- Closes a toy dog's head from behind, and helps to hold its neck and ears.
- Datum: the head's centre, in the seam with the face. The outline there is about 98 mm wide and 93 mm high.
- Face's screw bosses end 7 mm forward of the seam at 36 up, 12 to each side, and 21 mm forward at 33 down, 26 to each side. They take 2.3 by 8 mm screws with 4.4 mm heads. The face's edge has a groove for a lip, from 0.95 to 2.4 mm inside the outline and 1.3 mm deep.
- Neck: a round stub of 18.4 mm from below, with a plate 3 mm thick, 26 wide and 21 deep, centred 40 down and in the seam. It must not turn or pull out.
- Ears: each has a lug 9 mm wide and 12 long with a 5.2 mm eye, its axis front to back, 30.9 up, 28.1 to the side, centred 3 behind the seam. It swings 30° and must stop there. The face has a 5.1 mm socket on the same axis, from 4.15 forward. Between lug and socket an O-ring, 5 by 1.5 mm, is squeezed to keep the ear set.
- An infrared receiver, 7 by 5 by 2.8 mm with a 4 mm lens, looks backward at 10 up.
- Dropped 1 m. 100,000 a year.

Everything here goes in from the front, before or as the head is shut, so I make the piece an open ABS bowl with a 2 mm wall and a lip at the seam, and point the features that hold them forward.

Each ear turns on a pin moulded in one with the shell, 4.8 mm across at its tip. It passes through the lug and 3.4 mm into the face's socket, so it is held at both ends. A core of about 2 mm leaves the pin a wall of some 1.5 mm, and ends 2 mm behind the lug. From there to the shell, some 7 mm, a solid post would be over 5 mm thick, and would leave a sink mark in the 2 mm skin. So a second core, 2.2 mm across at its tip, comes from behind and ends 1.5 mm short of the first. It leaves the post a wall of some 1.5 mm too, and a small hole in the skin behind each pin. Three small ribs seat the lug, and the ends of a slot in the seam stop its swing.

The neck's plate lies in notches of 3.2 mm in two ribs, 1.6 mm thick, that run 8.4 mm on above it; the face closes the other half.

Four tubes reach past the seam to the face's bosses, with the screws' heads sunk in 4.9 mm wells. The receiver drops into a walled pocket behind a 4.2 mm hole, and is glued there. On a floor of 1 mm the lens, a half ball 2 mm high, would stand 1 mm out at the rearmost part of the head and take the blow when the dog falls on it. So the pocket's floor is 2.2 mm thick, and the lens lies 0.2 mm inside the skin. Over the floor's outer 1.2 mm the hole is flared at 45° to 6.6 mm, to keep the lens's view.

CAD program (FreeCAD, mm):

```python
"""Head back. Four screws from behind hold it; it carries the ears' pins, and the receiver that hears the remote from behind.

The origin is the head's centre, in the seam; x is up, y to the dog's right, z forward.
"""

import math
import FreeCAD as App
import Part
from FreeCAD import Vector


def sin(degrees):
    return math.sin(math.radians(degrees))


def cos(degrees):
    return math.cos(math.radians(degrees))


def tan(degrees):
    return math.tan(math.radians(degrees))


def polar(start, length, degrees):
    return start[0] + length * cos(degrees), start[1] + length * sin(degrees)


def bearing(a, b):
    return math.degrees(math.atan2(b[1] - a[1], b[0] - a[0]))


WALL, RIB, DRAFT, CORE_DRAFT, SHELL_DRAFT = 2, 1.2, 0.75, 0.55, 1.5
LIP_HEIGHT, LIP_INSET = 1.2, 1.05  # stepped lip between two halves
FAR = 64  # ribs and bosses run out to the wall, which lies within this
PLAY = 0.2  # between mouldings that move
CLEAR_D = 2.6
WELL_D = 4.9
WELL_WALL = 1.1
SEAT = 1.5
POST_STUB_D = 18.4
POST_PLATE_X, POST_PLATE, NECK_RIB = -40, (3, 26, 21), (1.6, 10)  # in the head's frame; the ribs' thickness and height over the plate's middle
HEAD = ((-17, -49.3, 49.3, 29, 2.55), (-4, -49, 49, 36, 2.25), (8, -47, 47, 39, 2.15))  # its sections: x, y from, y to, depth behind the seam, fullness (2 is an ellipse)
HEAD_START = (30, 2.3)  # depth and fullness of the dome before the first row
HEAD_END = (38.5, 1.95)  # and of the dome past the last
HEAD_SOFT = 5  # length over which one row blends into the next
HEAD_STEP = 2  # pitch of the net that carries the surface
RECEIVER_X, RECEIVER, RECEIVER_LENS_D, RECEIVER_FLOOR = 10, (7, 5, 2.8), 4, 2.2  # the infrared receiver, whose lens lies inside the skin
RECEIVER_FLARE = 1.2  # the outer part of its floor, in which the lens's hole widens at 45 degrees
HEAD_SCREWS = (((36, 12), 7, 9), ((36, -12), 7, 9), ((-33, 26), 21, 10), ((-33, -26), 21, 10))
EAR_ORIGIN, EAR_SPREAD, EAR_SWING = (10, -55.5, -3), 13, 30
EAR_PIVOT, EAR_LUG, EAR_PIN_D, EAR_BOSS_D = (-26.5, -22), (9, 12), 5, 8  # an O-ring 5 x 1.5 squeezed against the lug keeps the ear set

EAR_HINGE = (
    Vector(*EAR_ORIGIN)
    + Vector(-cos(EAR_SPREAD), -sin(EAR_SPREAD), 0) * EAR_PIVOT[0]
    + Vector(sin(EAR_SPREAD), -cos(EAR_SPREAD), 0) * EAR_PIVOT[1]
)


def ramp(t, soft):
    return max(t, 0) + soft * math.log1p(math.exp(-abs(t) / soft))


def row_at(x):
    row = HEAD[0][1:]
    for a, b in zip(HEAD, HEAD[1:]):
        share = (ramp(x - a[0], HEAD_SOFT) - ramp(x - b[0], HEAD_SOFT)) / (b[0] - a[0])
        row = [v + share * (q - p) for v, p, q in zip(row, a[1:], b[1:])]
    return row


def outside(x, y, z):
    """Whether a point, z behind the seam, lies outside the drafted half."""
    y0, y1, high, n = row_at(x)
    first, last, half = HEAD[0][0], HEAD[-1][0], (y1 - y0) / 2
    depth, m = HEAD_START if x < (first + last) / 2 else HEAD_END
    plan = (abs((y - y0) / half - 1) ** m + (max(first - x, x - last, 0) / depth) ** m) ** (1 / m)
    flat = n * (1 + (half / high / 1.6) ** 4) ** 0.25
    return plan**flat + (max(z, 0) / high) ** n + flat * tan(SHELL_DRAFT) * z / half > 1


def reach(start, way, far):
    """Where a line from inside meets the skin."""
    near = 0
    for _ in range(20):
        t = (near + far) / 2
        x, y, z = (a + t * b for a, b in zip(start, way))
        near, far = (near, t) if outside(x, y, z) else (t, far)
    return Vector(x, y, -z)


def skin_point(along, turn):
    """The point so far along the body's crest, and so many degrees to one side of it."""
    before, after = ramp(HEAD[0][0] - along, 3), ramp(along - HEAD[-1][0], 3)
    x = along + before - after
    y0, y1, high, _ = row_at(x)
    a, b = math.tan((after / HEAD_END[0] - before / HEAD_START[0]) / 2), tan(turn / 2)
    deep = (after * HEAD_END[0] + before * HEAD_START[0]) / (after + before)
    return reach((x, (y0 + y1) / 2, 0), (2 * a * deep, b * (y1 - y0), (1 - a * a - b * b) * high), 2.5)


def net():
    """Points over the back half of the head, and a little way past its parting."""
    wrap = math.pi / 2 + math.atan(4 / min(row[3] for row in HEAD))
    first, last = HEAD[0][0] - wrap * HEAD_START[0], HEAD[-1][0] + wrap * HEAD_END[0]
    n, m = round((last - first) / HEAD_STEP), round(wrap * max(row[2] - row[1] for row in HEAD) / HEAD_STEP)
    return [[
        skin_point(first + (last - first) * i / n, math.degrees(wrap) * (2 * j / m - 1)) for j in range(m + 1)
    ] for i in range(n + 1)]


def sculpt(points, wall, top):
    """The back half of the head as a solid, up to z = top; with wall, the room inside it."""

    def moved_in(i, j):
        near = [points[min(max(i + a, 0), len(points) - 1)][min(max(j + b, 0), len(points[0]) - 1)] for a, b in ((1, 0), (-1, 0), (0, 1), (0, -1))]
        return points[i][j] + (near[0] - near[1]).cross(near[2] - near[3]).normalize() * wall

    grid = points
    if wall:
        grid = [[moved_in(i, j) for j in range(len(points[0]))] for i in range(len(points))]
    surface = Part.BSplineSurface()
    surface.approximate(Points=grid, DegMin=3, DegMax=3, Continuity=2, Tolerance=0.06 if wall else 0.02, ParamType="ChordLength")
    room = Part.makeBox(240, 200, 200 + top, Vector(-110, -100, -200))
    pieces, _ = room.generalFuse([surface.toShape()])
    return min(pieces.Solids, key=lambda solid: solid.Volume)


def rim(inset, z):
    """An upright prism on the head's outline, moved in by inset, from z on."""
    first, last = HEAD[0][0], HEAD[-1][0]
    stations = [(first + (last - first) * k / 24, 90) for k in range(1, 24)]
    stations += [(last, 90 - 7.5 * k) for k in range(25)] + [(x, -90) for x, _ in stations[::-1]] + [(first, -90 - 7.5 * k) for k in range(25)]
    points = []
    for x, way in stations:
        y0, y1 = row_at(x)[:2]
        p = reach((x, (y0 + y1) / 2, 0), (cos(way) * (HEAD_END if x == last else HEAD_START)[0], sin(way) * (y1 - y0) / 2, 0), 2)
        p = Vector(p.x, p.y, z)
        if not points or (points[-1] - p).Length > 1.2:
            points.append(p)
    if (points[0] - points[-1]).Length < 1.2:
        points = points[:-1]
    curve = Part.BSplineCurve()
    curve.interpolate(Points=points, PeriodicFlag=True)
    line = curve.toShape()
    moved = []
    for k in range(90):
        t = line.getParameterByLength(line.Length * k / 90)
        moved.append(line.valueAt(t) + line.tangentAt(t).cross(Vector(0, 0, inset)))
    # The outline starts at the neck, whose hole takes the prism's seam away
    neck = min(range(90), key=lambda k: moved[k].x)
    outline = Part.BSplineCurve()
    outline.interpolate(Points=moved[neck:] + moved[:neck], PeriodicFlag=True)
    return Part.Face(Part.Wire([outline.toShape()])).extrude(Vector(0, 0, FAR - z))


def shell(inside):
    """A half shell with its lip, and with those parts of inside (bosses, ribs) that lie within it."""
    points = net()
    room = sculpt(points, WALL, 1.7)
    room = room.fuse(Part.makeBox(240, 200, 200 - LIP_HEIGHT, Vector(-110, -100, LIP_HEIGHT)))
    room = room.cut(inside)
    half = sculpt(points, 0, 0).fuse(rim(LIP_INSET, -0.4))
    return half.cut(room)


def peg(place, root, tip, d, draft=DRAFT):
    """A boss, pin or hole along z that is d across at its tip and widens to its root."""
    height, base, way = abs(tip - root), Vector(*place, root), Vector(0, 0, tip - root)
    if draft:
        return Part.makeCone(d / 2 + height * tan(draft), d / 2, height, base, way)
    return Part.makeCylinder(d / 2, height, base, way)


def bore(place, z0, z1, d):
    return peg(place, z0, z1, d, 0)


def cradle(x0, x1, d):
    """Half of a round hole along x in the seam, open forward through the lip."""
    r = d / 2
    a, b, c, e = Vector(x0, -r, 4), Vector(x0, -r, 0), Vector(x0, r, 0), Vector(x0, r, 4)
    outline = Part.Wire([
        Part.LineSegment(a, b).toShape(),
        Part.Arc(b, Vector(x0, 0, -r), c).toShape(),
        Part.LineSegment(c, e).toShape(),
        Part.LineSegment(e, a).toShape(),
    ])
    return Part.Face(outline).extrude(Vector(x1 - x0, 0, 0))


def wedge(corners, root, tip, draft=DRAFT):
    """A block along z whose outline at the tip has those corners (counterclockwise), and which widens to its root."""
    more = abs(tip - root) * tan(draft)
    wider = []
    for i, corner in enumerate(corners):
        before, after = bearing(corners[i - 1], corner), bearing(corner, corners[(i + 1) % len(corners)])
        wider.append(polar(corner, more / cos((after - before) / 2), (before + after) / 2 - 90))
    sections = []
    for outline, z in ((corners, tip), (wider, root)):
        points = [Vector(*c, z) for c in outline]
        sections.append(Part.makePolygon(points + points[:1]))
    return Part.makeLoft(sections, True, True)


def rib(a, b, root, tip, thickness=RIB):
    way = bearing(a, b)
    return wedge([polar(p, thickness / 2, way + s) for p, s in ((a, -90), (b, -90), (b, 90), (a, 90))], root, tip)


def block(x, y, z):
    """A box between two x, two y and two z."""
    return Part.makeBox(x[1] - x[0], y[1] - y[0], z[1] - z[0], Vector(x[0], y[0], z[0]))


def well_tubes(screws):
    return [peg(place, -FAR, joint, WELL_D + 2 * WELL_WALL) for place, joint, _ in screws]


def wells(screws):
    """The sunk holes in which the screws' heads lie."""
    return [peg(place, -FAR, joint - SEAT, WELL_D) for place, joint, _ in screws]


def clearances(screws):
    return [bore(place, joint + 0.5, joint - SEAT - 0.5, CLEAR_D) for place, joint, _ in screws]


def cored(place, mouth, end, d):
    """A hole along z that is d across at its mouth and narrows to its end."""
    return peg(place, mouth, end, d - 2 * abs(end - mouth) * tan(CORE_DRAFT), CORE_DRAFT)


def fan(pivot, first, last, width, length):
    """Corners of the room that a bar of that width sweeps between two directions."""
    middle = (first + last) / 2
    ends = [polar(pivot, width / 2, first - 90), polar(pivot, width / 2, last + 90)]
    return [ends[0], polar(ends[0], length, first), polar(pivot, length * 1.3, middle), polar(ends[1], length, last), ends[1]]


def neck_ribs():
    """Two ribs, notched for the neck post's plate."""
    thick, wide, long = POST_PLATE
    notch = block((POST_PLATE_X - thick / 2 - 0.1, POST_PLATE_X + thick / 2 + 0.1), (-20, 20), (-long / 2 - 0.15, 1))
    return [rib((-50, y), (POST_PLATE_X + NECK_RIB[1], y), -FAR, 0, NECK_RIB[0]).cut(notch) for y in (wide / 2 - 1.8, 1.8 - wide / 2)]


def head_notches():
    """The hole for the neck, and the slots whose ends stop the ears."""
    pin, way, face = (EAR_HINGE.x, EAR_HINGE.y), EAR_SPREAD - 90, EAR_HINGE.z - EAR_LUG[1] / 2
    slot = wedge(fan(pin, way, way + EAR_SWING, EAR_LUG[0] + 0.3, 14), 3, face - PLAY, CORE_DRAFT)
    slot = slot.cut(bore(pin, -20, 20, EAR_BOSS_D + 0.5))
    slot = slot.fuse(peg(pin, 3, face, EAR_LUG[0] + 2 * PLAY)).removeSplitter()
    return [cradle(-52, POST_PLATE_X - 2, POST_STUB_D + PLAY), slot, slot.mirror(Vector(0, 0, 0), Vector(0, 1, 0))]


EAR_PINS = ((EAR_HINGE.x, EAR_HINGE.y), (EAR_HINGE.x, -EAR_HINGE.y))
RECEIVER_SEAT = reach((RECEIVER_X, 0, 0), (0, 0, 1), FAR).z + RECEIVER_FLOOR


def receiver_pocket(more, root, tip):
    long, wide = RECEIVER[0] / 2 + more, RECEIVER[1] / 2 + more
    return wedge([(RECEIVER_X + a * long, b * wide) for a, b in ((-1, -1), (1, -1), (1, 1), (-1, 1))], RECEIVER_SEAT + root, RECEIVER_SEAT + tip)


def ear_post(place, seat):
    """The post under an ear's pin, with its three ribs."""
    out = bearing((0, 0), place)
    # Turned so that the cone's seam lies within a rib
    post = peg(place, -FAR, seat, EAR_PIN_D + PLAY).rotated(Vector(*place, 0), Vector(0, 0, 1), out + 180)
    ribs = [rib(place, polar(place, EAR_BOSS_D / 2, out + way), -FAR, seat) for way in (60, 180, 300)]
    return post.multiFuse(ribs).removeSplitter()


seat, tip = EAR_HINGE.z - EAR_LUG[1] / 2 - 0.02, EAR_HINGE.z + EAR_LUG[1] / 2 + 4.5
inside = well_tubes(HEAD_SCREWS) + neck_ribs() + [ear_post(place, seat) for place in EAR_PINS]
back = shell([*inside, receiver_pocket(RIB + 0.1, -3, 3.5)])
back = back.cut(head_notches() + wells(HEAD_SCREWS) + clearances(HEAD_SCREWS))
back = back.multiFuse([peg(place, seat - 1, tip, EAR_PIN_D - 0.2, CORE_DRAFT) for place in EAR_PINS]).removeSplitter()
back = back.cut([cored(place, tip + 0.1, seat - 2, 2.2) for place in EAR_PINS])
# A second core from behind keeps the pins' posts from sinking the skin
back = back.cut([peg(place, -FAR, seat - 3.5, 2.2, CORE_DRAFT) for place in EAR_PINS])
back = back.cut([receiver_pocket(0.1, 5, 0), bore((RECEIVER_X, 0), -FAR, RECEIVER_SEAT + 1, RECEIVER_LENS_D + PLAY)])
# The flare's cone starts 1 mm within the hole, and leaves it where the flare begins
skin = RECEIVER_SEAT - RECEIVER_FLOOR
back = back.cut(peg((RECEIVER_X, 0), skin - 2, skin + RECEIVER_FLARE + 1, RECEIVER_LENS_D + PLAY - 2, 45))

result = back
Part.show(result)
```
